Sprung jaws grip this contact of a 400 A fuse link on both broad faces; they need it 6 ± 0.1 mm thick and 33 to 36 mm wide, with its tip 47.5 to 49.7 mm from the outer face of the copper disc that carries it. The disc is 5 mm thick with a central 24.2 × 6.2 mm slot, and behind it there is room for 13.5 mm either way along the slot and 7 mm across it. Pulling the link out loads the blade edgewise with 200 N, about 25 mm from the disc, and the joint must pass the full current without softening the metal; 100,000 are needed a year.

Copper flat bar can be bought drawn to 6 × 35 mm, so the blade is simply cropped from it and its drawn faces become the contact faces. The section runs at 400 / 210 = 1.9 A/mm². Tumbling removes the burrs, and tin plating keeps the contact faces from oxidising.

It stands 48.2 mm from the disc. At the root it steps down to a 24 mm tenon, leaving shoulders 5.5 mm wide on each edge that seat on the disc. The 200 N pull makes 5 Nm there, or 5,000 / 576 = 9 MPa in the tenon.

The tenon is riveted, then soft soldered, since brazing heat would anneal the copper. Riveting swells it to fill the slot and forms a head 0.8 mm high and 25.2 × 7.2 mm, inside the room behind the disc. That takes about 1.2 mm of extra tenon length on the blank.

CAD program (FreeCAD, mm):

```python
"""Blade."""

import FreeCAD as App
import Part
from FreeCAD import Vector

LENGTH = 167  # over the blade tips
BODY_L = 68
GASKET_FITTED = 0.8
BOSS_H = 0.5
BLADE_T, BLADE_W = 6, 35
TENON_W = 24
TENON_PLAY = 0.2  # in the disc's slot, both sides together, until riveting swells the tenon tight
TENON_LIP, TENON_HEAD_H = 0.6, 0.8  # its riveted head
DISC_T = 5
PLATE_AT = BODY_L / 2 + GASKET_FITTED
BOSS_AT = PLATE_AT + BOSS_H
BLADE_L = LENGTH / 2 - BOSS_AT


def bar(x, length, width, thickness):
    """A box along X from x, centred on the X axis."""
    return Part.makeBox(length, width, thickness, Vector(x, -width / 2, -thickness / 2))


tenon = bar(-DISC_T, DISC_T, TENON_W + TENON_PLAY, BLADE_T + TENON_PLAY)
tenon_head = bar(
    -DISC_T - TENON_HEAD_H,
    TENON_HEAD_H,
    TENON_W + 2 * TENON_LIP,
    BLADE_T + 2 * TENON_LIP,
)
tenon_head = tenon_head.makeFillet(
    TENON_LIP,
    [e for e in tenon_head.Edges if abs(e.tangentAt(e.FirstParameter).x) > 0.99],
)
blade = bar(0, BLADE_L, BLADE_W, BLADE_T).multiFuse([tenon, tenon_head]).removeSplitter()

result = blade
Part.show(result)
```
